- Closes the rear of the left hip drive module on an exoskeleton's thigh, and the service openings in its outer plate.
- Datum: hip axis at the module's inner face; x down the thigh, y forward, z outward.
- Outer plate: face at z = 68, rear edge at y = -33, lower end at x = 184. M3 threads at x = 57, 108, 158 and 172, all at y = 12.
- To be covered on that face: a window from x = 61 to 120 and y = -24 to 4, and a 4 mm hole at x = 96, y = 18.2.
- To be closed at the rear: x = 45 to 181, from z = 0 to 68.
- Must come off from the outside, with the wearer strapped in.
- Knocks and clothing; no structural load.
- 60 a year.

Two faces at right angles need closing, and all the threads are on one of them. That points to a single sheet with one bend, held on the outer side only, so nothing has to be reached next to the wearer's leg.

It is 1.5 mm 5052-H32, laser-cut and anodised. This alloy bends to an inside radius of 1.5 mm without cracking, which keeps the corner tight.

The flange starts at y = 21, which just covers the hole whose edge is at 20.2. It runs back past the window to the bend. The rear leg stands 1.5 mm behind the plates' edges and ends flush with the module's inner face at z = 0, so it doesn't reach toward the thigh. Along the leg the cover runs from x = 44 to 182, 2 mm short of the module's end. Four 3.4 mm holes take the M3 screws, and the outer corners are rounded by 3 mm for clothes and hands.

The part in CadQuery (millimetres):

```python
"""Hip rear cover B. The origin is level with the hip axis, at the flange's front edge and on its outer face
(y = 21, z = 69.5 from the brief's datum); here x runs backward, y down the thigh and z inward."""

import cadquery as cq

CLEAR = {2.5: 2.9, 3: 3.4, 4: 4.5, 5: 5.5, 6: 6.6, 8: 9, 10: 10.2}
MODULE_T = 68
REAR = -33
COVER_T, COVER_X, COVER_EDGE = 1.5, (44, 182), 21
COVER_ROW = [(x, 12) for x in (57, 108, 158, 172)]

near, far = COVER_X
bend = COVER_EDGE - REAR
back = bend + 2 * COVER_T
top = MODULE_T + COVER_T

# From the flange's front edge back round the corner.
cover = (
    cq.Workplane("XZ", origin=(0, near, 0))
    .lineTo(bend, 0)
    .tangentArcPoint((back, 2 * COVER_T), relative=False)
    .lineTo(back, top)
    .lineTo(back - COVER_T, top)
    .lineTo(back - COVER_T, 2 * COVER_T)
    .tangentArcPoint((bend, COVER_T), relative=False)
    .lineTo(0, COVER_T)
    .close()
    .extrude(near - far)
    .edges("(|Z and <X) or (|X and >Z)")
    .fillet(3)
)

screw_holes = (
    cq.Workplane("XY")
    .pushPoints([(COVER_EDGE - y, x) for x, y in COVER_ROW])
    .circle(CLEAR[3] / 2)
    .extrude(COVER_T)
)

result = cover.cut(screw_holes)
```
